We need the inner shell of a walking toy's right leg, 100,000 a year; it covers the mechanism and keeps fingers out. Heights are from the floor and distances from the toy's mid-plane and hip axis: the outer shell meets it 26 mm out, and between them they clamp a leg bar lying 25.3 to 27.6 mm out, through which two 4.8 mm bosses for 2.3 mm screws come, 71 and 31 mm up, 9.6 and 10.6 mm behind, with tips at 24.1 mm. A levelling link swings inside at 20.4 to 22.4 mm out, and its peg, 60 mm up and 2 mm forward, must not slip inward out of the foot's fork. The body reaches 18.1 mm out beside the thigh, and the crank's disc, 17 mm across and centred on the hip axis 101.5 mm up, reaches 19.2 mm. The foot's top takes the shell in an opening that starts 15.3 mm out and runs from 15.6 mm forward, or 24.4 mm at the shin pad, to 19.6 mm behind. The ankle needs the shell open below 14 mm, and a slot in the waist's floor, 21.6 to 26.3 mm out and 18 mm forward, is there to help keep a 5 mm rod out of the gap before the thigh.

The bar carries the load, so this can be a light cover: moulded ABS with 1.6 mm walls, drawn from the seam.

Two tubes take the outer shell's bosses in 5 mm sockets and press on the bar's inner face. The same two screws thus close the leg and clamp the bar. Their heads lie in wells on the inner side, away from view.

A 1.2 mm rib stands just above the link's peg and ends 0.3 mm from the link, so the peg can't leave the fork. A web ties the lower tube to the calf.

Beside the body the thigh's face is 18.6 mm out, which leaves 0.5 mm. Above 96 mm it steps out to 19.6 mm and clears the crank's disc by 0.4 mm. In the foot's opening the shell's face is 15.9 mm out, 0.6 mm clear. The shell is open at the ankle and behind the upper thigh, where foot and hip move. At the thigh's front a round nose, 9.6 mm across, runs in the waist's slot and fills the gap there. Knee and shin pads are relief on the shell, so they need no extra pieces.

The model, in CadQuery:

```python
"""Right inner leg."""

import math
import cadquery as cq

THIN = 1.6  # the shell's wall
DRAFT = 1.0
PLAY = 0.1  # on each side of a running or slip fit
CLEAR_D = 2.6
BOSS_D, TUBE_D, WELL_D = 4.8, 7.8, 5.2
SPIGOT, SEAT = 1.2, 1.6  # a boss enters its tube by SPIGOT; SEAT of plastic lies under the head
LEVER_Y = -2
LEVER_Z = 60
LINK_X = (20.4, 22.4)
BAR_X = (25.3, 27.6)
LEG_SEAM, LEG_INNER, LEG_END = 26, 13.8, 14
KNEE_LINE, SHIN_Y, THIGH_FRONT, THIGH_TOP = [(-16, 80), (-18.5, 45.5)], -14, -9, 105
LEG = [(SHIN_Y, 6), (17, 6), (18, 20), (18, 24), (11.5, 46), (16.5, 70), (14, 86), (6.5, THIGH_TOP), (THIGH_FRONT, THIGH_TOP),
       (THIGH_FRONT, 93.5), (-14.8, 87), *KNEE_LINE, (SHIN_Y, 38.5)]
LEG_INSIDE = [(15.9, 0), (45, 0), (45, 110), (19.6, 110), (19.6, 96), (18.6, 94), (18.6, 83), (12, 63), (12, 31), (15.9, 24.5)]
THIGH_OPEN, THIGH_INNER_WALL = 83.6, (20.5, 89.5)  # the thigh is open behind from this height, but for its inner wall
THIGH_NOSE_X, THIGH_NOSE_Z, THIGH_NOSE_D = 21.9, 99.5, 9.6
LEG_SCREWS = [(9.6, 71), (10.6, 31)]
CALF_RIBS = [((-2, 47), (3.5, 30.5)), ((-8.5, 40), (-5.5, 30.5))]
KNEE_PAD, KNEE_WEDGE = (5.8, 14.4, 33.6, 4.2), (5, 2.2, 1, 2.2)  # along KNEE_LINE from its top
SHIN_HALF, SHIN_FACE, SHIN_GROOVES = 6.6, [(37.6, 4.4), (25.6, 9.2), (15.6, 8.4)], (34.4, 30.2, 25.6, 21)  # z and height
FRONT = cq.Plane.named("XZ")
LEFT = cq.Plane.named("YZ")


def slope(depth, angle=DRAFT):
    return abs(depth) * math.tan(math.radians(angle))


def rectangle(u0, u1, v0, v1):
    return [(u0, v0), (u1, v0), (u1, v1), (u0, v1)]


def moved_in(points, by):
    """The outline, anticlockwise, with every side moved inward."""
    corners = [cq.Vector(*p) for p in points]
    if sum(a.cross(b).z for a, b in zip(corners, corners[1:] + corners[:1])) < 0:
        corners.reverse()
    moved = []
    for before, here, after in zip(corners[-1:] + corners[:-1], corners, corners[1:] + corners[:1]):
        a, b = (cq.Vector(0, 0, 1).cross(way).normalized() for way in (here - before, after - here))
        point = here + (a + b) * (by / (1 + a.dot(b)))
        moved.append((point.x, point.y))
    return moved


def polygon_face(points):
    return cq.Face.makeFromWires(cq.Wire.makePolygon(points, close=True))


def pad(plane, points, start, end, inset=0.0, edge=0.0, taper=DRAFT):
    """An outline drawn out from start to end, narrowing by taper, with a round edge at its low x. With inset: the room inside it."""
    depth = abs(end - start) - inset
    far_height = start + math.copysign(depth, end - start)
    near = [plane.toWorldCoords((u, v, start)) for u, v in moved_in(points, inset)]
    far = [plane.toWorldCoords((u, v, far_height)) for u, v in moved_in(points, inset + slope(depth, taper))]
    sides = zip(near, near[1:] + near[:1], far[1:] + far[:1], far)
    faces = [polygon_face(near), polygon_face(far), *(polygon_face(list(side)) for side in sides)]
    body = cq.Workplane(obj=cq.Solid.makeSolid(cq.Shell.makeShell(faces)))
    if edge - inset > 0.2:
        body = body.faces("<X").edges().fillet(edge - inset)
    return body


def turned(place, profile):
    """A profile of (x, radius), closed on the axis and revolved about the line along x through place in (y, z)."""
    points = [(profile[0][0], 0), *profile, (profile[-1][0], 0)]
    return cq.Workplane("XY", origin=(0, *place)).polyline(points).close().revolve(360, (0, 0), (1, 0))


def rod(place, diameter, start, end, taper=0.0):
    """A round of that diameter at start, narrowing toward end by taper."""
    return turned(place, [(start, diameter / 2), (end, diameter / 2 - slope(end - start, taper))])


JOINT_X = BAR_X[0] - SPIGOT


def tube(place, length):
    """What meets a boss from the screw head's side."""
    return rod(place, TUBE_D, JOINT_X + SPIGOT, JOINT_X - length, -0.6)


def well(place, length):
    """The bores of a tube: socket for the boss, clearance hole, and well for head and driver."""
    socket = BOSS_D / 2 + PLAY
    profile = [(socket + 0.3, -SPIGOT), (socket, 0.3 - SPIGOT), (socket, 0), (CLEAR_D / 2, 0), (CLEAR_D / 2, SEAT), (WELL_D / 2, SEAT),
               (WELL_D / 2 + slope(length, 0.6), length)]
    return turned(place, [(JOINT_X - height, radius) for radius, height in profile])


KNEE_DOWN = (cq.Vector(0, *KNEE_LINE[1]) - cq.Vector(0, *KNEE_LINE[0])).normalized()
KNEE_PLANE = cq.Plane((LEG_SEAM, *KNEE_LINE[0]), (1, 0, 0), KNEE_DOWN.cross(cq.Vector(1, 0, 0)))


def off_knee(down, high):
    """A place in (y, z), so far down the thigh's front and so high over it."""
    place = KNEE_PLANE.toWorldCoords((0, -down, high))
    return place.y, place.z


SHIN_ARC = cq.Edge.makeThreePointArc(*(cq.Vector(0, SHIN_Y - high, z) for z, high in SHIN_FACE))
SHIN_CENTRE, SHIN_RADIUS = SHIN_ARC.arcCenter(), SHIN_ARC.radius()


def shin_pad(inset=0.0):
    """Half of the curved pad on the shin; with inset, the room inside it."""
    (top, _), _, (bottom, _) = SHIN_FACE
    block = pad(LEFT, rectangle(-30, SHIN_Y + 4, bottom, top), LEG_SEAM, LEG_SEAM - SHIN_HALF, inset)
    face = rod((SHIN_CENTRE.y, SHIN_CENTRE.z), 2 * (SHIN_RADIUS - inset), LEG_SEAM, LEG_SEAM - SHIN_HALF - 1, DRAFT)
    return block.intersect(face)


def shin_grooves():
    fronts = [SHIN_CENTRE.y - math.sqrt(SHIN_RADIUS**2 - (z - SHIN_CENTRE.z) ** 2) for z in SHIN_GROOVES]
    return [pad(LEFT, [(y + 0.5, z), (y - 0.8, z + 0.9), (y - 0.8, z - 0.9)], LEG_SEAM, LEG_SEAM - SHIN_HALF - 1, taper=-DRAFT)
            for y, z in zip(fronts, SHIN_GROOVES)]


def leg(inset=0.0):
    """The inner half of the left leg, with its half of the knee and shin pads; with inset, the room inside it."""
    wide, top, bottom, high = KNEE_PAD
    knee = [off_knee(top, -4), off_knee(top, high), off_knee(bottom, high), off_knee(bottom, -4)]
    return (
        pad(LEFT, LEG, LEG_SEAM, LEG_INNER, inset, edge=2.6)
        .union(pad(LEFT, knee, LEG_SEAM, LEG_SEAM - wide, inset, edge=0.9))
        .union(shin_pad(inset))
        .intersect(pad(FRONT, moved_in(LEG_INSIDE, inset), -30, 30, taper=0))
        # A nose runs in a slot of the waist's floor, and keeps a 5 mm rod out of the gap before the thigh
        .union(rod((THIGH_FRONT, THIGH_NOSE_Z), THIGH_NOSE_D - 2 * inset, LEG_SEAM, THIGH_NOSE_X + inset, DRAFT))
    )


def knee_wedge():
    """The relief that widens upward from the knee pad."""
    wide, narrow, start, thick = KNEE_WEDGE
    end = KNEE_PAD[1] + 0.8
    side = pad(LEFT, [off_knee(start, -0.8), off_knee(start, thick), off_knee(end, thick), off_knee(end, -0.8)], LEG_SEAM, LEG_SEAM - 8)
    outline = [(narrow, -end - 0.5), (wide, 0.5 - start), (-wide, 0.5 - start), (-narrow, -end - 0.5)]
    return side.intersect(pad(KNEE_PLANE, outline, -1, thick + 1, taper=0))


def leg_ends():
    """The openings at the ankle and at the hip."""
    far, behind = LEG_SEAM - 16, THIGH_FRONT + THIN + PLAY
    return [
        pad(LEFT, rectangle(-30, 30, 0, LEG_END), LEG_SEAM, far, taper=-DRAFT),
        pad(LEFT, rectangle(behind, 30, THIGH_OPEN, 110), LEG_SEAM, THIGH_INNER_WALL[0]),
        pad(LEFT, rectangle(behind, 30, THIGH_INNER_WALL[1], 110), LEG_SEAM, far, taper=-DRAFT),
    ]


def screw_web(start, end):
    """It ties the lower screw's tube to the calf."""
    y, z = LEG_SCREWS[1]
    return pad(LEFT, rectangle(y + 1.8, y + 8, z - 1.8, z + 2.4), start, end, taper=-0.6)


def make_left_inner_leg():
    part = screw_web(BAR_X[0] - 0.4, LEG_INNER)
    for place in LEG_SCREWS:
        part = part.union(tube(place, 14))
    # A rib keeps the levelling link in the sole's fork
    part = part.union(pad(LEFT, rectangle(LEVER_Y - 7, LEVER_Y + 6, LEVER_Z + 2, LEVER_Z + 3.2), LINK_X[0] - 0.3, LEG_INNER, taper=-0.5))
    part = part.intersect(leg(THIN / 2))
    part = part.union(leg().cut(leg(THIN))).union(knee_wedge())
    for (y0, z0), (y1, z1) in CALF_RIBS:
        rib = (
            cq.Workplane("YZ", origin=(LEG_INNER + 0.2, 0, 0))
            .pushPoints([((y0 + y1) / 2, (z0 + z1) / 2)])
            .slot2D(math.hypot(y1 - y0, z1 - z0) + 3.6, 3.6, math.degrees(math.atan2(z1 - z0, y1 - y0)))
            .extrude(-2.6, taper=10)
        )
        part = part.union(rib)
    for room in [*leg_ends(), *shin_grooves(), *(well(place, 14) for place in LEG_SCREWS)]:
        part = part.cut(room)
    return part


result = make_left_inner_leg().mirror("YZ")
```
